A cleaning robot charges by driving over two sprung contacts. This part is the metal face that one of them touches.

- It sits on the outer side of a flat plastic wall, 2.8 mm thick, which may be pierced. The datum is the middle of that seat.
- The contact has a rounded 3 mm tip. It lands anywhere within 7 mm of the datum along x and 5 mm along y.
- The seat is free for 13 mm each way along x and 11 mm along y.
- It carries 0.6 A at 19 V. A lead is soldered on behind the wall.
- The face may stand 1 mm proud at most, with nothing for the tip to catch on.
- It meets damp floors and dust, and is docked on daily.
- 120,000 a year.

The tip needs 17 × 13 mm of smooth metal. A flat of 19.4 × 16 mm gives that with over a millimetre to spare all round.

Brass strip 0.4 mm thick carries 0.6 A easily, bends without cracking and takes solder. Nickel plating keeps the face from tarnishing on damp floors. At 120,000 a year a progressive die makes the piece in one pass.

A 6 mm wide tab at each end turns down through the wall with a 0.4 mm inside radius, so the tip meets a rounded edge across that width. The last 3 mm of each tab is bent over behind the wall once the pad is in place. That clamps the 2.8 mm of plastic without screw or glue, and gives the lead a flat spot to be soldered to. The face stands only 0.4 mm proud, a step that the rounded tip can ride over at the two long edges and beside the tabs.

CAD program (FreeCAD, mm):

```python
"""Charging pad. Its two tabs pass through the plastic wall and are bent over behind it."""

import math
import FreeCAD as App
import Part
from FreeCAD import Vector

WALL = 2.8
PAD_SIZE = (21, 16)
PAD_T = 0.4
PAD_LEG, PAD_BEND = 6, 0.4


def outline(y, *corners):
    """A face at y through corners (x, z) or (x, z, corner radius)."""
    points = [Vector(c[0], y, c[1]) for c in corners]
    runs = []  # the points where each corner starts and ends
    arcs = []
    for i, corner in enumerate(corners):
        p = points[i]
        if len(corner) < 3:
            runs.append((p, p))
            arcs.append(None)
            continue
        radius = corner[2]
        u = (points[i - 1] - p).normalize()
        v = (points[(i + 1) % len(points)] - p).normalize()
        half = u.getAngle(v) / 2
        start = p + u * (radius / math.tan(half))
        end = p + v * (radius / math.tan(half))
        middle = p + (u + v).normalize() * (radius / math.sin(half) - radius)
        runs.append((start, end))
        arcs.append(Part.Arc(start, middle, end).toShape())
    edges = []
    for i, arc in enumerate(arcs):
        edges.append(Part.LineSegment(runs[i - 1][1], runs[i][0]).toShape())
        if arc:
            edges.append(arc)
    return Part.Face(Part.Wire(edges))


PAD_TOE = 3
PAD_TAB = WALL + PAD_T + PAD_TOE - 2 * (PAD_BEND + PAD_T) + math.pi / 2 * (PAD_BEND + PAD_T / 2)  # its reach before it is bent over
tabs_bent = True

x, t, r = PAD_SIZE[0] / 2, PAD_T, PAD_BEND
deep, toe = WALL + t, PAD_TOE

half_x, half_y = x - r - t, PAD_SIZE[1] / 2
contact = Part.makeBox(2 * half_x, 2 * half_y, t, Vector(-half_x, -half_y, 0))
contact = contact.makeFillet(1, [e for e in contact.Edges if abs(e.CenterOfMass.z - t / 2) < 1e-6])

if tabs_bent:
    tab = outline(-PAD_LEG / 2, (x - 2, t), (x, t, r + t), (x, -deep, r + t), (x - toe, -deep), (x - toe, t - deep), (x - t, t - deep, r), (x - t, 0, r), (x - 2, 0))
else:
    tab = outline(-PAD_LEG / 2, (x - 2, t), (x, t, r + t), (x, -PAD_TAB), (x - t, -PAD_TAB), (x - t, 0, r), (x - 2, 0))
tab = tab.extrude(Vector(0, PAD_LEG, 0))
other_tab = tab.rotated(Vector(0, 0, 0), Vector(0, 0, 1), 180)

result = contact.multiFuse([tab, other_tab]).removeSplitter()
Part.show(result)
```
